Four of these join the two long beams of an underwater crawler's chassis; we need 24 a year. Take the robot's centre line as x = 0. Each beam is a steel angle: the inner face of its upright leg is at x = ±395, and its flat leg lies over your part's top. The parts are welded together.

On two of the four, pump posts of 30 mm diameter stand on top at x = ±260. Each is held by an M10 bolt from below, inside a 16 mm sleeve that takes the clamping force, and each presses down with 360 N. The ground's reaction on the tracks adds a sagging moment of 60 N m to every one of the four. All work under water in sludge, and must fill and drain by themselves. I want one piece for all four places.

The piece has to carry bending, give a post a flat seat and weld easily to an angle. I use 304 box section, 60 wide, 40 high and 2.5 thick, sawn to 790 so that it fits between the upright legs. A round tube would give the posts no flat to stand on.

The posts add 360 N × 135 mm = 49 N m to the 60. The section modulus is about 4,500 mm³ where the posts' holes are, so the stress is 24 MPa, far below the 205 or so at which 304 yields.

At x = ±260 an 11 mm hole passes the M10 bolt through the top wall. The bottom wall is opened to 16, so that the sleeve can go in from below and bear against the inside of the top wall. The bolt then can't crush the thin tube. All four tubes get the same holes: where there is no post, they let water in and out. Under a post, sleeve and bolt all but close them, so with these holes alone two of the four tubes would fill and drain only by seepage, and miss the brief. Two more 11 mm holes are therefore drilled through both top and bottom walls at x = ±200, clear of posts and beams, and stay open on all four. They take less from the walls than the holes at ±260, so the stress there is only 22 MPa.

CAD program (CadQuery, mm):

```python
"""Cross tube."""

import cadquery as cq

CLEAR = {3: 3.4, 4: 4.5, 5: 5.5, 6: 6.6, 8: 9, 10: 11, 12: 13.5, 16: 18}
BEAM_X = 400
BEAM_T = 5
CROSS_W = 60
CROSS_H = 40
CROSS_T = 2.5
POST_X = 260
CRUSH_D = 16
DRAIN_X = 200


def holes(points, d):
    """Through holes along z."""
    return cq.Workplane("XY").pushPoints(points).circle(d / 2).extrude(400, both=True)


length = 2 * (BEAM_X - BEAM_T)
bore = (
    cq.Workplane("XY")
    .box(length, CROSS_W - 2 * CROSS_T, CROSS_H - 2 * CROSS_T)
    .edges("|X")
    .fillet(CROSS_T)
)
crush = (
    cq.Workplane("XY")
    .pushPoints([(-POST_X, 0), (POST_X, 0)])
    .circle(CRUSH_D / 2)
    .extrude(-CROSS_H)
)

result = (
    cq.Workplane("XY")
    .box(length, CROSS_W, CROSS_H)
    .edges("|X")
    .fillet(2 * CROSS_T)
    .cut(bore)
    .cut(holes([(-POST_X, 0), (POST_X, 0)], CLEAR[10]))  # for the posts, and to flood the tube
    .cut(holes([(-DRAIN_X, 0), (DRAIN_X, 0)], CLEAR[10]))  # to flood and drain it where posts shut the others
    .cut(crush)
)
```
